The output flange of a sealed robot-joint reducer carries the joint. Datum: its outer face, z = 0, inward positive.
- Host: 83 H7 recess; twelve M3 bolts on a 74 mm circle, at 15° and every 30°.
- Flexspline brim, 79.98 mm across, bore 59, from z = 4.5 to 7, then a bearing ring of that diameter; centre both.
- Four M3 x 8 cap screws on the same circle at 0, 90, 180 and 270° into the ring, heads below the face.
- A 2 mm dowel at 30° on that circle stands 1.75 mm out of the brim.
- O-ring 61 x 1.5 on the brim.
- Shaft seal 13 x 22 x 5, flush; bearing 15 x 24 x 5 from z = 6.5, thrust 180 N forward.
- A diaphragm flexes from z = 6.6; tube bore 39.6 behind.
- 143 N m shock, 60 °C, splashes; 1,500 a year.

Two things must be centred on one axis: the brim with its bearing ring, and the shaft. So the 80 mm skirt bore, the brim seat and the 24 mm bearing seat are finished in one chucking.

C45 steel grows with the steel parts inside it. An aluminium skirt would open by a further 0.037 mm at 60 °C, more than the 0.02 mm of play. Chrome plating protects it from splashes.

The skirt is 1.5 mm thick and reaches z = 9, so it laps 2 mm over the bearing ring. A 31 mm hub carries the bearing inside the flexing tube. A 1.5 mm web between seal and bearing takes the 180 N. The face inside 58 mm is 0.8 mm deeper, which leaves the brim's seat as a raised ring.

Counterbores of 3.4 mm sink the 3 mm screw heads and leave 1.1 mm under them. That is enough to hold the unit closed; the host's bolts clamp the torque. The dowel hole is 2.1 mm, so it clocks without centring.

CAD program (CadQuery, mm):

```python
"""Front cover. Output flange: its skirt centres brim and outer ring, its hub holds the shaft seal and the front bearing."""

import math
import cadquery as cq

EDGE = 0.4  # chamfer on outside edges
LEAD_IN = 0.3  # chamfer at the mouth of a seat
ROOT = 0.2  # radius in the corner of a seat
BOLT_HOLE = 3.5
FRONT_CIRCLE, FRONT_BOLTS = 74, 12
SCREWS = 4  # to keep the unit together; the host's twelve bolts at 2 N m hold 210 N m
COUNTERBORE_D, FRONT_COUNTERBORE_DEPTH = 5.8, 3.4
FRONT_SCREW_ANGLES = [360 * k / SCREWS for k in range(SCREWS)]
FRONT_BOLT_ANGLES = [360 * (k + 0.5) / FRONT_BOLTS for k in range(FRONT_BOLTS)]
BRIM_DOWEL_ANGLE = 30
DOWEL_HOLE, DOWEL_HOLE_DEPTH = 2.1, 2.5
CROSS_D = 80
COVER_GROOVE = (60.5, 64.5, 1.2)
SHAFT_SEAL = (13, 22, 5)
FRONT_BEARING = (15, 24, 5)
FRONT_D, FRONT_W = 83, 9
FRONT_PLATE = 4.5
HUB_D, HUB_END = 31, 12
RECESS_D, RECESS_DEPTH, RECESS_FILLET = 58, 0.8, 0.5  # leaves the brim's seat as a raised ring
WEB_D, WEB_T = 20, 1.5  # between seal and bearing
FRONT_BEARING_Z = SHAFT_SEAL[2] + WEB_T


def polar(radius, angle):
    return radius * math.cos(math.radians(angle)), radius * math.sin(math.radians(angle))


def on_circle(diameter, angles):
    return [polar(diameter / 2, angle) for angle in angles]


def turned(*corners, centre=(0, 0)):
    """A solid revolved about the vertical axis through centre. A corner of its half section is (diameter, z)."""
    section = cq.Workplane("XZ", origin=(*centre, 0)).polyline([(d / 2, z) for d, z in corners]).close()
    return section.revolve(360, (0, 0), (0, 1))


def rims(piece, *places):
    """A piece's round edges about the axis, each given as (diameter, z)."""
    return piece.edges("%CIRCLE").filter(
        lambda e: any(abs(2 * e.radius() - d) < 1e-3 and (e.arcCenter() - cq.Vector(0, 0, z)).Length < 1e-3 for d, z in places)
    )


def dowel_hole(circle, angle, face, way):
    """A loose dowel hole; it goes from that face along z (way 1) or against it (way -1)."""
    floor, mouth = face + way * DOWEL_HOLE_DEPTH, DOWEL_HOLE + 2 * LEAD_IN
    return turned(
        (0, face), (mouth, face), (DOWEL_HOLE, face + way * LEAD_IN), (DOWEL_HOLE, floor), (0, floor),
        centre=polar(circle / 2, angle),
    )


seal_d, seal_w, seat_d, floor = SHAFT_SEAL[1], SHAFT_SEAL[2], FRONT_BEARING[1], FRONT_PLATE - RECESS_DEPTH
cover = turned(
    (seal_d, 0), (FRONT_D, 0), (FRONT_D, FRONT_W), (CROSS_D, FRONT_W), (CROSS_D, FRONT_PLATE),
    (RECESS_D, FRONT_PLATE), (RECESS_D, floor), (HUB_D, floor), (HUB_D, HUB_END),
    (seat_d, HUB_END), (seat_d, FRONT_BEARING_Z), (WEB_D, FRONT_BEARING_Z), (WEB_D, seal_w), (seal_d, seal_w),
)
cover = rims(cover, (CROSS_D, FRONT_PLATE), (seat_d, FRONT_BEARING_Z), (seal_d, seal_w)).fillet(ROOT)
cover = rims(cover, (RECESS_D, floor), (HUB_D, floor)).fillet(RECESS_FILLET)
cover = rims(cover, (FRONT_D, 0), (HUB_D, HUB_END)).chamfer(EDGE)
cover = rims(cover, (FRONT_D, FRONT_W), (CROSS_D, FRONT_W), (seat_d, HUB_END), (seal_d, 0)).chamfer(LEAD_IN)

groove = (
    cq.Workplane("XY", origin=(0, 0, FRONT_PLATE - COVER_GROOVE[2]))
    .circle(COVER_GROOVE[1] / 2)
    .circle(COVER_GROOVE[0] / 2)
    .extrude(COVER_GROOVE[2])
)
holes = (
    cq.Workplane("XY")
    .pushPoints(on_circle(FRONT_CIRCLE, FRONT_BOLT_ANGLES + FRONT_SCREW_ANGLES))
    .circle(BOLT_HOLE / 2)
    .extrude(FRONT_W)
)
counterbores = (
    cq.Workplane("XY")
    .pushPoints(on_circle(FRONT_CIRCLE, FRONT_SCREW_ANGLES))
    .circle(COUNTERBORE_D / 2)
    .extrude(FRONT_COUNTERBORE_DEPTH)
)
result = (
    cover.cut(groove)
    .cut(holes)
    .cut(counterbores)
    .cut(dowel_hole(FRONT_CIRCLE, BRIM_DOWEL_ANGLE, FRONT_PLATE, -1))
)
```
